- Cushions the end of a battery pack in a robot that walks and falls. Each of three packs has one at the top and one at the bottom, so twelve a year.
- Pack: 42 x 31 x 104 mm, 295 g, standing on end.
- Its room: 42.6 x 31.6 mm and 110 mm long, so 3 mm remain at each end.
- Datum: the middle of the pack's end face; y backward.
- A 6 mm lead leaves the lower end at x = 0, y = 7.
- The lower pad is fixed to a door that slides forward into place while the lead already hangs down. Two tongues on the door's front edge go 4.7 mm into keepers on the case, which are 4 mm deep and leave 0.3 mm of play in height.
- The pack must not rattle, and nothing hard may touch its ends.

With 3 mm to fill at each end, I take 4 mm foam. It is squeezed by 1 mm, which holds the pack without rattle and leaves some give for knocks.

The outline is the pack's own, 42 x 31 mm with 2 mm corners, so the end face is supported out to its edges and the pad still drops into the room. It is cut flat by laser and glued in place.

The lower pad can't follow its door straight in. It stands 4 mm up in the room with only 0.3 mm behind it, so its rear edge would catch on the case's rear wall while the tongues slide home. The door must go in aslant, tongues first, and its back is swung up last. With the tongues home, their play lets the door hang 0.3 + 31.6 x 0.3 / 4 = 2.7 mm below the case at the rear wall, and the foam has to give the other 1.3 mm.

The lead needs a way out, and a closed hole would have to be threaded at every battery change. Instead a 9 mm slot runs in from the front edge and ends round behind the lead, so the door slides past it. The upper pad has no lead to clear, but it gets the same slot: one shape serves both ends and cannot be mixed up.

The model, in FreeCAD:

```python
"""Pack pad. At each end of each pack: in the roof of the case, and on the door.."""

import FreeCAD as App
import Part
from FreeCAD import Vector

CORNER = 2
THROUGH = 250  # length of a cut that passes a whole piece
PACK = (42, 31, 104)  # lithium polymer, five cells, 2700 mAh; the three stand side by side, leads downward
PACK_LEAD_Y = 7
PAD_T = 4
LEAD_SLOT = 9


def lead_slots(*xs):
    """Open to the front, so that the door slides in past the packs' leads."""
    r = LEAD_SLOT / 2
    front = PACK_LEAD_Y - PACK[1]
    slots = []
    for x in xs:
        a = Vector(x + r, front, -THROUGH)
        b = Vector(x + r, PACK_LEAD_Y, -THROUGH)
        top = Vector(x, PACK_LEAD_Y + r, -THROUGH)
        c = Vector(x - r, PACK_LEAD_Y, -THROUGH)
        d = Vector(x - r, front, -THROUGH)
        outline = Part.Wire([
            Part.LineSegment(a, b).toShape(),
            Part.Arc(b, top, c).toShape(),
            Part.LineSegment(c, d).toShape(),
            Part.LineSegment(d, a).toShape(),
        ])
        slots.append(Part.Face(outline).extrude(Vector(0, 0, 2 * THROUGH)))
    return Part.makeCompound(slots)


pad = Part.makeBox(PACK[0], PACK[1], PAD_T, Vector(-PACK[0] / 2, -PACK[1] / 2, 0))
corners = [e for e in pad.Edges if e.BoundBox.ZLength > PAD_T / 2]
pad = pad.makeFillet(CORNER, corners)
pad = pad.cut(lead_slots(0))

result = pad
Part.show(result)
```
